Each arm of our quadcopter ends inside the body as a tube of 34.93 mm outside diameter. Please design the piece that joins that inner end to the battery deck above.

Measure x outward from the body's centre along the arm's axis, y sideways and z up. The tube ends at x = 98. An upright frame has its inner face at x = 108; it is 2 mm thick, with two 3.2 mm holes at y = ±19, z = 12 for locating you. The deck's underside is at z = 21, and two M3 screws come down through it at x = 103, y = ±19. The arm's cable leaves the tube's mouth and must be tied at x = 91, with its centre at z = -7.

Rotor thrust of 29.5 N acts at x = 515, and the next support is at x = 138. If the frame took no share, you would see 320 N downward. It is dry inside. We build 600 a year.

A socket, two screw bosses, locating pegs and a cable tie point in one small piece suit printing in nylon powder, which needs no mould and no second operation for the shape.

The ring is 12 mm long and 38 mm across. Its socket takes 10 mm of tube with 0.1 mm of glue all round, and a 2 mm end wall stops the tube. Two 3 mm pegs enter the frame's holes and set the angle, so the bosses meet the deck squarely.

The 320 N pulls the bosses away from the deck, 160 N each. Each 8 mm boss therefore has a 7 mm deep hole for a brass M3 insert.

The end wall is open for the cable above z = -10. From its lower part a bar 6 mm wide and 2.5 mm thick runs inward to x = 85, with a 9 mm wide head that keeps the tie from slipping off.

The model, in build123d:

```python
"""Deck bracket. Caps the spar's inner end and takes its bending into the deck; the arm's cable is tied to its bar."""

from build123d import *

DOWN = (Align.CENTER, Align.CENTER, Align.MAX)
BOND = 0.1
ARM_Z = 322
DECK_Z = 343
DECK_SCREW = (103, 19)
TUBE_D = 34.925
FRAME_IN = 108
FRAME_W = 46
FRAME_T = 2
SPAR_START = 98
PEG_D, PEG_Z = 3, 12  # clock the deck bracket on the inner frame
TIE_BAR_Z = -10
TIE_BAR_W = 6
ROOT_TIE_R = 91
INSERT_D = 4
INSERT_HOLE = 7
PEGS = [(side * DECK_SCREW[1], PEG_Z) for side in (-1, 1)]
SPAR_SEAT = TUBE_D / 2 + BOND

start, deck = SPAR_START - FRAME_T, DECK_Z - ARM_Z
with BuildPart() as bracket:
    with BuildSketch(Plane.YZ.offset(start)):
        Circle(SPAR_SEAT + 1.5)
    extrude(amount=FRAME_IN - start)
    with Locations([(DECK_SCREW[0], side * DECK_SCREW[1], deck) for side in (-1, 1)]):
        Cylinder(4, deck, align=DOWN)
        Hole(INSERT_D / 2, INSERT_HOLE)
    with BuildSketch(Plane.YZ.offset(FRAME_IN)):
        with Locations(PEGS):
            Circle(PEG_D / 2)
    extrude(amount=FRAME_T, both=True)
    chamfer(bracket.edges().group_by(Axis.X)[-1], 0.4)
    with Locations(Plane.YZ.offset(FRAME_IN)):
        CounterSinkHole(SPAR_SEAT, SPAR_SEAT + 0.5, FRAME_IN - SPAR_START)
    with BuildSketch(Plane.YZ.offset(start)):  # cable mouth
        Circle(SPAR_SEAT - 2.5)
        with Locations((0, TIE_BAR_Z)):
            Rectangle(FRAME_W, SPAR_SEAT, align=(Align.CENTER, Align.MAX), mode=Mode.SUBTRACT)
    extrude(amount=FRAME_T, mode=Mode.SUBTRACT)
    with BuildSketch(Plane.XY.offset(TIE_BAR_Z)):
        with Locations((ROOT_TIE_R, 0)):
            Rectangle(2 * (start - ROOT_TIE_R), TIE_BAR_W)
        with Locations((2 * ROOT_TIE_R - start, 0)):
            Rectangle(2, TIE_BAR_W + 3)
    extrude(amount=-2.5)

result = bracket.part
```
